A shield-shaped badge fills a recess in the front of a robot's chest.
- The recess is 5 mm deep with a flat floor and a rim that slopes outward.
- Its floor ends 1 mm outside a smooth, symmetrical curve. From top to bottom, half of this curve runs through (0, 71), (30, 70), (52, 66), (65, 61), (77, 50), (84, 30), (83, 13), (80, 0), (74, −18), (59, −48), (41, −73), (21, −88) and (0, −92) mm.
- The chest shell is nylon, 3 mm thick, and no screws may show.
- The front should catch the light as a gentle bulge, and have no edge that snags a sleeve or a cloth.
- Indoors, no load; 5 a year.

With a recess already drawn, the outline is the given curve, which leaves 1 mm all round for paint and glue. What remains is the front.

I cut it as part of a sphere of 700 mm radius. The badge is then 10 mm thick in the middle, 5 mm proud of the chest, and falls to between 4 and 6.4 mm at its edge, close to the rim. A 3 mm radius round the front takes away the edge that would snag.

The back is flat and bonds over its whole face, so no fastener shows. It is solid, printed in PA12 powder like the shell: the same glue and paint suit both, and the two move alike with heat. A mould for five a year would make no sense.

CAD program (CadQuery, mm):

```python
"""Badge, drawn in its place on the robot: x across, z up from the ground, the front toward -y.

The brief's (0, 0) lies at x = 0, z = 1461, and the recess's floor at y = -159.
"""

import math

import cadquery as cq

BADGE = [(0, 1532), (30, 1531), (52, 1527), (65, 1522), (77, 1511), (84, 1491), (83, 1474), (80, 1461), (74, 1443), (59, 1413), (41, 1388), (21, 1373), (0, 1369)]
BADGE_FLOOR = -159


def hoop(half, y):
    """A smooth closed curve across y from its half in (x, z), top to bottom."""
    ends = [(math.dist(half[0], half[1]), 0), (-math.dist(half[-2], half[-1]), 0)]
    return (
        cq.Workplane("XZ", origin=(0, y, 0))
        .spline(half, tangents=ends, parameters=list(range(len(half))), scale=False)
        .mirrorY()
    )


floor, crown = BADGE_FLOOR, 700
dome = cq.Workplane("XY").sphere(crown).translate((0, floor - 10 + crown, BADGE[7][1]))
badge = hoop(BADGE, floor).extrude(12).intersect(dome)
badge = badge.faces("%SPHERE").edges().fillet(3)

result = badge
```
